We need the cover for a mains relay whose contacts must stay visible. Heights are from the board, x from mid-length.

It lands on a 29 × 13 ledge at height 3.9, round a 26.8 × 10.7 deck. On each long side the base has a lug centred at x 0.2: 4.1 long, crest 5.9 from the centreline, from about height 5.8 to 8.5.

Coil and contact sides need 8 mm of insulation. The base's barrier (x -2.2 to -1.1) rises to 17.6, with wings to x -2.8 between 9 and 12. A slider 3.2 wide crosses at heights 11.8 to 15.4; its shield's near face is at x -4.5.

The blades end at 24.1. The magnet's yoke has two ears, at x 0.2 to 1.8 and 2.75 to 4.25 from the centreline, that end at 23.9. The rocking armature's tip reaches 24.32 at x 10.9. Above its hinge, at x 2.1, its top is at 23.5 and must be caught in a knock. Room ends at height 25.5. Air must escape during soldering. 5,000,000 a year.

Clear V-0 polycarbonate, injection moulded in a polished tool, shows the contacts and insulates them. Walls are 1.05 mm, so that the deep shell fills, with 0.5° draft.

The partition hangs between the slider's shield and the barrier, down to height 8. That overlaps the barrier by 9.6 mm and forces a detour on any path from coil to contacts. A slot 4.4 mm wide at its mouth, open at the bottom, lets the cover drop over the slider.

Windows of 4.6 × 2.7 mm snap over the lugs, with 0.25 mm at each end. The roof's underside is at 24.45, only 0.13 mm above the armature's tip, so it is hollowed by 0.2 mm there. A boss 0.6 mm long ends about 0.35 mm above the armature, near its hinge, to catch it. A 0.6 mm vent lets air out, and the gate sits in a shallow dimple.

The model, in CadQuery:

```python
"""Cover. Origin on the board, in the middle."""

import cadquery as cq

LENGTH, HEIGHT = 29, 25.5
WIDTH = 13  # this and every other size across the relay (_W, _Y)
DRAFT, ROOT_R = 0.5, 0.2  # of the mouldings' walls and inside corners
PLAY = 0.2
LEDGE_Z, DECK_Z = 3.9, 6
DECK_W = 10.7
CATCH_X = 0.2
WALL, PARTITION_T = 1.05, 1.3  # thick enough to fill
HEADROOM_X, HEADROOM_L, HEADROOM_W = 10.2, 2.2, 7.6  # in the roof, over the armature's tip
PARTITION_X, PARTITION_Z, CORNER_R = -3.6, 8, 0.35
WINDOW_L, WINDOW_H, SILL_Z = 4.6, 2.7, DECK_Z
EAR_RIB_Z = 24.2  # clear of the yoke's ears
ROOF_RIBS = (-1.8, 0.8, 1.4, 22.4), (0.8, 1, 2.6, EAR_RIB_Z)  # beside the hinge, over the ears: x, length, reach, lower end
BOSS_X, BOSS_D, BOSS_H = 2.1, 1.2, 0.6
VENT_X, VENT_D, GATE_X, GATE_D, DIMPLE_D = 0.8, 0.6, 10.8, 1, 3.6
LEG_W = 3.2
STEM_H, STEM_Z = 3.6, 13.6


def pair(x, y):
    return (x, -y), (x, y)


def block(length, width, start, end, *centres, draft=DRAFT, radius=0):
    """Extrudes a rectangle at each centre from one height to another; it narrows that way by the draft."""
    one = (
        cq.Workplane("XY", origin=(0, 0, start))
        .workplane(invert=end < start)
        .pushPoints(centres or [(0, 0)])
        .rect(length, width)
        .extrude(abs(end - start), taper=draft)
    )
    if radius:
        one = one.edges("not <Z").fillet(radius)
    return one


roof = HEIGHT - WALL
cover = (
    block(LENGTH, WIDTH, LEDGE_Z, HEIGHT, radius=CORNER_R)
    .cut(block(LENGTH - 2 * WALL, WIDTH - 2 * WALL, LEDGE_Z, roof, radius=CORNER_R))
    .cut(block(HEADROOM_L, HEADROOM_W, roof, roof + PLAY, (HEADROOM_X, 0), draft=20))
)

# partition, with a slot for the slider
partition = (
    block(PARTITION_T, WIDTH - WALL, roof, PARTITION_Z, (PARTITION_X, 0))
    .edges("|Y and <Z")
    .fillet(0.45)
    .cut(block(2, LEG_W + 6 * PLAY, PARTITION_Z, STEM_Z + STEM_H / 2 + 2 * PLAY, (PARTITION_X, 0), draft=1.5))
)
# its joint with one wall; the fillet runs on along the roof and the other wall
joint = cq.selectors.BoxSelector(
    (PARTITION_X - PARTITION_T, WIDTH / 2 - 2 * WALL, PARTITION_Z - 1),
    (PARTITION_X + PARTITION_T, WIDTH / 2 - WALL / 2, HEIGHT),
)
cover = cover.union(partition).edges(joint).fillet(ROOT_R)

# ribs, and a boss that catches the armature under shock
for x, length, reach, z in ROOF_RIBS:
    cover = cover.union(block(length, reach, roof, z, *pair(x, (DECK_W - reach) / 2)))
boss = (
    cq.Workplane("XY", origin=(BOSS_X, 0, roof))
    .circle(BOSS_D / 2)
    .extrude(-BOSS_H)
    .edges("<Z")
    .fillet(0.25)
)
cover = cover.union(boss)

# vent, dimple for the gate, windows for the lugs
cover = (
    cover.faces(">Z")
    .workplane(origin=(VENT_X, 0, HEIGHT))
    .cskHole(VENT_D, 2 * (VENT_D - 0.1), 82, depth=2 * WALL)
    .faces(">Z")
    .workplane(origin=(GATE_X, 0, HEIGHT))
    .circle(DIMPLE_D / 2)
    .circle(GATE_D / 2)
    .cutBlind(-0.1)
    .cut(block(WINDOW_L, 3 * WALL, SILL_Z, SILL_Z + WINDOW_H, *pair(CATCH_X, WIDTH / 2), draft=0))
)

result = cover
```
